A type E mains socket has a fixed earth pin that enters the plug before its live pins make contact. Please design that pin; we need 200,000 a year.

Datum: the back of the well's floor, on the pin's axis. The floor is 1.5 mm thick with a 5 mm hole. By the standard the pin is 4.8 mm in diameter and stands 14 mm out of the floor.

Behind, an earth strap 0.8 mm thick lies 2 mm from the floor's back. It has a 2.6 mm hole and must be joined to the pin for good, with a sound electrical contact. A plastic tube with a 5 mm bore supports the strap from behind, so whatever projects there has to fit inside it.

Plugs slide on and off for years in dry indoor air. Pulling a plug may load the pin with up to 54 N; pushing one may load it with 100 N.

The pin needs conductivity, a smooth wearing surface and a permanent joint. C260 brass gives the first and is ductile enough to cold head and rivet; 5 µm of nickel protects the sliding surface. At 200,000 a year, heading wastes far less metal than turning from bar as thick as the collar.

The shank is 4.8 mm and reaches 15.5 mm forward of the datum: 1.5 through the floor and 14 beyond. A 2 mm radius at the tip guides the plug on.

A collar 7 mm across and 2 mm thick fills the space between floor and strap. Under a 54 N pull it bears on about 12 mm² of floor, or 4.3 MPa. Under a push its back rests on the strap, so the rivet isn't loaded. Forming the collar takes about 4.3 mm of 4.8 mm wire, an easy upset.

The 2.5 mm rivet passes through the strap and is closed to a head 4 mm across and 1 mm high, which fits the tube.

CAD program (OpenSCAD, mm):

```openscad
// Earth pin.

$fn = 96;

WELL_WALL = 1.5;
EARTH_D = 4.8;
EARTH_H = 14;
COLLAR_D = 7;
COLLAR_T = 2;
RIVET_D = 2.5;
RIVET_HEAD = [4, 1];  // diameter, thickness
STRAP_T = 0.8;

// rounding of the tip and of the collar's rims
TIP_R = 2;
COLLAR_R = 0.3;

r = EARTH_D / 2;
tip = EARTH_H + WELL_WALL;
grip = -COLLAR_T - STRAP_T;
head_d = RIVET_HEAD[0];
head_t = RIVET_HEAD[1];

// Points of a clockwise quarter circle that starts at the angle from.
function quarter(centre, radius, from) =
    let (steps = $fn / 4)
    [for (i = [0 : steps])
        let (a = from - 90 * i / steps)
        centre + radius * [cos(a), sin(a)]];

// The earth pin, from its tip round to the end of its rivet; z = 0 is the front of its collar.
module pin() {
    rotate_extrude()
        polygon(concat(
            [[0, tip]],
            quarter([r - TIP_R, tip - TIP_R], TIP_R, 90),
            [[r, 0]],
            quarter([COLLAR_D / 2 - COLLAR_R, -COLLAR_R], COLLAR_R, 90),
            quarter([COLLAR_D / 2 - COLLAR_R, -COLLAR_T + COLLAR_R], COLLAR_R, 0),
            [
                [RIVET_D / 2, -COLLAR_T],
                [RIVET_D / 2, grip],
                [head_d / 2, grip],
                [head_d / 2, grip - head_t],
                [0, grip - head_t]
            ]
        ));
}

pin();
```
